Each wheel of a home robot has a gear motor, 36 mm across and 0.42 kg, which this bracket holds by its face on a flat steel web. Take the motor's face and shaft axis as datum: the motor has a 22 mm pilot 2.5 mm high and four M3 threads on a 28 mm circle at 45°, the web lies parallel to the shaft 22 mm from its axis, and it has 3.4 mm holes 13 and 23 mm beyond the face, 7 mm to either side, with screws entering from behind. A coupling 20 mm across starts 4.5 mm beyond the face and takes 1 mm of offset and 2° of error, the motor's torque peaks at 2.2 N m, and 3,000 brackets are needed a year.

Face and web stand square to each other, so an L with one bend does the job. It is laser-cut from 3.04 mm DC01 steel, bent and zinc plated. The coupling forgives 1 mm and 2°, more than a bend strays, so nothing is machined after bending.

The foot is tapped M3. Screws come from behind the web, where a nut on this side would sit under the coupling. At 2.2 N m, two pairs of screws 14 mm apart each see 2.2 / 0.014 / 2 = 79 N, which 3 mm of thread holds easily.

The upright is 30 mm wide and ends 16 mm above the shaft. Its pilot hole is 22.5 mm, so the four 3.2 mm screw holes place the motor. Only about 1.2 mm of steel is left between them and the pilot hole, so these holes are drilled.

The model, in build123d:

```python
"""Motor bracket."""

import math
from collections import namedtuple
from build123d import *

X = Vector(1, 0, 0)
Z = Vector(0, 0, 1)
SIDES = (1, -1)
MOTOR_X = 113
MOTOR_PCD = 28
MOTOR_PILOT = 22
MOTOR_SEAT = MOTOR_PILOT + 0.5
SHEET = 3.04
CRADLE_Y = 22
MOTOR_FOOT = [(x, s * 7) for x in (126, 136) for s in SIDES]


def circle_of(d, count, start=0.0):
    return [(d / 2 * math.cos(a), d / 2 * math.sin(a)) for a in (math.radians(start + k * 360 / count) for k in range(count))]


def holes(places, d):
    """Round holes in the sketch that is being drawn."""
    with Locations(*places):
        Circle(d / 2, mode=Mode.SUBTRACT)


Flange = namedtuple("Flange", "at heading up width sketch flanges angle", defaults=[(), 90])


def leg_place(at, heading, up, angle, t=SHEET):
    """Where a flange's sketch lies once it is bent."""
    return Pos(*at) * Rot(0, 0, heading) * Pos(0, -2 * t, (0.5 + 1.5 * up) * t) * Rot(angle * up, 0, 0) * Pos(0, -2 * t, -(0.5 + 1.5 * up) * t)


def folded(plate, flanges, t=SHEET):
    """A sheet piece: the plate from z = 0 to t, and its flanges."""
    with BuildPart() as piece:
        extrude(plate, amount=t, dir=Z)
        for flange in flanges:
            root = Pos(*flange.at, t / 2) * Rot(0, 0, flange.heading) * Pos(0, -2 * t, 0)
            bend = Solid.revolve(Face.make_rect(flange.width, t, Plane.XZ), flange.angle, Axis((0, 0, flange.up * 1.5 * t), X * flange.up))
            add([root * bend, leg_place(flange.at, flange.heading, flange.up, flange.angle, t) * folded(flange.sketch, flange.flanges, t)])
    return piece.part


def tab(width, height, t=SHEET, r=3, top=None):
    """The outline of a flange, in the sketch that is being drawn."""
    shape = Polygon((-width / 2, 2 * t), (width / 2, 2 * t), *([(width / 2, 14)] if top else []), ((top or width) / 2, height), (-(top or width) / 2, height), *([(-width / 2, 14)] if top else []), align=None, mode=Mode.PRIVATE).face()
    add(shape.fillet_2d(r, shape.vertices().group_by(Axis.Y)[-1]) if r else shape)


def motor_bracket_blank():
    """The motor's face lies on x = 0 and the web's on z = 0; the shaft's axis runs along x at y = 0, z = 22."""
    width = 30
    with BuildSketch() as foot:
        with Locations((2 * SHEET, 0)):
            Rectangle(29 - 2 * SHEET, width, align=(Align.MIN, Align.CENTER))
        fillet(foot.vertices().group_by(Axis.X)[-1], 3)
        holes([(x - MOTOR_X, y) for x, y in MOTOR_FOOT], 3)
    with BuildSketch() as upright:
        tab(width, CRADLE_Y + 16, r=4)
        with Locations((0, CRADLE_Y)):
            holes([(0, 0)], MOTOR_SEAT)
            holes(circle_of(MOTOR_PCD, 4, 45), 3.2)
    return foot.sketch, [Flange((0, 0), 90, 1, width, upright.sketch)]


result = folded(*motor_bracket_blank())
```
